- Floor of a spraying drone's centre: carries six arms, four legs and the electronics. Datum: centre, x along the first arm.
- Arm clamps every 60° from x: M3 at 148, 166 and 184 mm out, ±19.5 across. Each puts 1.0 kN into the plate's plane.
- Six upright walls, 163 mm out at 30°, 90° and so on; each has two tabs, 20 x 2 mm, at ±42 along it.
- M3 posts at radius 100 and 56, at 30°, 150°, 210° and 330°.
- Pump shelf: M3 at x ±26, y 141 and 154. Hose tees: M3 at (±104, 110) and (−46, 110).
- Legs: M4 at x ±113.2 and ±139.2, y ±50 and ±74; 350 N up each leg in a hard landing.
- Four battery leads in snap-in grips for 12 mm holes and a 2.5 mm panel, at (±102, −96) and (±88, −78).
- 50 mm filler caps below, at (±189, −97), are reached from above.
- Pesticide mist; 300 a year.

The plate is a flat sheet with many holes, so it is routed from phenolic laminate, which needs no tool of its own and insulates beside the battery leads. The grips ask for 2.5 mm. At that thickness an arm's 1.0 kN over six M3 screws gives 22 MPa of bearing pressure.

The outline is a hexagon 350 mm across flats. Its edge lies 11 mm outside the wall slots and about 12 mm inside the filler caps, so a hand can reach them. The corners are cut on a 190 mm radius, just beyond the outermost clamp screws, and rounded at 20 mm.

The tab slots are 2.2 mm wide with round ends, as a small cutter leaves them, and 22.2 mm long so that square tabs still enter. Screw holes are 3.4 and 4.5 mm, which lets the fitters line up arms and legs. Laminate is flexible for this job, so a loaded plate should be measured.

The part in FreeCAD (millimetres):

```python
"""Lower plate."""

import math
import FreeCAD as App
import Part
from FreeCAD import Vector

ARM_Z = 440
ARM_ANGLES = (0, 60, 120, 180, 240, 300)
SIDE_ANGLES = (30, 90, 150, 210, 270, 330)
CLEAR = {3: 3.4, 4: 4.5}
PLATE_APOTHEM, PLATE_RADIUS, PLATE_CORNER = 175, 190, 20
PLATE_GAP = 40
LOWER_THICK = 2.5
FLOOR_Z = ARM_Z - PLATE_GAP / 2
BELLY_Z = FLOOR_Z - LOWER_THICK
WALL_APOTHEM = 163
TAB_X = 42
TAB_LENGTH = 20
TAB_SLOT = 2.2
GROMMET_HOLE = 12
LEAD_HOLES = [(-102, -96), (-88, -78), (88, -78), (102, -96)]  # beside the way by which the packs slide out
SPACER_RADIUS = 100
CANOPY_SCREW_ANGLES = (30, 150, 210, 330)
ROOT_SCREWS = [(x, y) for x in (148, 166, 184) for y in (-19.5, 19.5)]
TEE_X, TEE_Y = (104, -104, -46), 122  # right, left and main tee
TEE_EAR = -12
SKID_X = 288
LEG_Y = 62
SPLAY = 22
FOAM_D = 34
SKID_Z = FOAM_D / 2
SIN, COS = math.sin(math.radians(SPLAY)), math.cos(math.radians(SPLAY))
LEG_RUN = (BELLY_Z - SKID_Z) / COS
SOCKET_SCREWS = [(a, b) for a in (-13, 13) for b in (-12, 12)]
SHELF_SCREWS = [(x, y) for x in (-26, 26) for y in (141, 154)]
POST_RADIUS = 56


def polar(radius, angle):
    return radius * math.cos(math.radians(angle)), radius * math.sin(math.radians(angle))


def turned(point, angle):
    x, y = polar(1, angle)
    return point[0] * x - point[1] * y, point[0] * y + point[1] * x


SPACERS = [polar(SPACER_RADIUS, a) for a in CANOPY_SCREW_ANGLES]
POSTS = [polar(POST_RADIUS, a) for a in CANOPY_SCREW_ANGLES]
PLATE_SCREWS = [turned(p, a) for a in ARM_ANGLES for p in ROOT_SCREWS]
TEE_SCREWS = [(x, TEE_Y + TEE_EAR) for x in TEE_X]
SOCKET_X = SKID_X - LEG_RUN * SIN
LEG_SCREWS = [(side * (SOCKET_X + a), y + b) for side in (1, -1) for y in (-LEG_Y, LEG_Y) for a, b in SOCKET_SCREWS]


def line(p, q):
    return Part.LineSegment(Vector(p[0], p[1], 0), Vector(q[0], q[1], 0)).toShape()


def arc(p, q, r):
    return Part.Arc(Vector(p[0], p[1], 0), Vector(q[0], q[1], 0), Vector(r[0], r[1], 0)).toShape()


def prism(edges):
    return Part.Face(Part.Wire(edges)).extrude(Vector(0, 0, LOWER_THICK))


def holes(points, d):
    return [Part.makeCylinder(d / 2, LOWER_THICK, Vector(x, y, 0)) for x, y in points]


def tab_slot(y, angle):
    r, half = TAB_SLOT / 2, TAB_LENGTH / 2
    inner, outer = WALL_APOTHEM - r, WALL_APOTHEM + r
    a, b = turned((outer, y - half), angle), turned((outer, y + half), angle)
    c, d = turned((inner, y + half), angle), turned((inner, y - half), angle)
    top = turned((WALL_APOTHEM, y + half + r), angle)
    bottom = turned((WALL_APOTHEM, y - half - r), angle)
    return prism([line(a, b), arc(b, top, c), line(c, d), arc(d, bottom, a)])


def plate_outline():
    """The outline, with slots for the walls' tabs and holes for the arm clamps and the outer posts."""
    # centres of the corner rounds, seen from the middle of a side
    centre_radius = PLATE_RADIUS - PLATE_CORNER
    centre_x = PLATE_APOTHEM - PLATE_CORNER
    centre_y = math.sqrt(centre_radius**2 - centre_x**2)
    swing = math.degrees(math.atan2(centre_y, centre_x))
    bulge_x, bulge_y = polar(PLATE_CORNER, swing / 2)
    bulge = (centre_x + bulge_x, centre_y + bulge_y)

    edges = []
    for a in SIDE_ANGLES:
        start = turned((PLATE_APOTHEM, -centre_y), a)
        end = turned((PLATE_APOTHEM, centre_y), a)
        rim_start = polar(PLATE_RADIUS, a + swing)
        rim_end = polar(PLATE_RADIUS, a + 60 - swing)
        next_start = turned((PLATE_APOTHEM, -centre_y), a + 60)
        edges += [
            line(start, end),
            arc(end, turned(bulge, a), rim_start),
            arc(rim_start, polar(PLATE_RADIUS, a + 30), rim_end),
            arc(rim_end, turned((bulge[0], -bulge[1]), a + 60), next_start),
        ]
    slots = [tab_slot(y, a) for a in SIDE_ANGLES for y in (-TAB_X, TAB_X)]
    return prism(edges).cut(slots + holes(PLATE_SCREWS + SPACERS, CLEAR[3]))


plate = plate_outline().cut(
    holes(POSTS + SHELF_SCREWS + TEE_SCREWS, CLEAR[3])
    + holes(LEG_SCREWS, CLEAR[4])
    + holes(LEAD_HOLES, GROMMET_HOLE)
)

result = plate
Part.show(result)
```
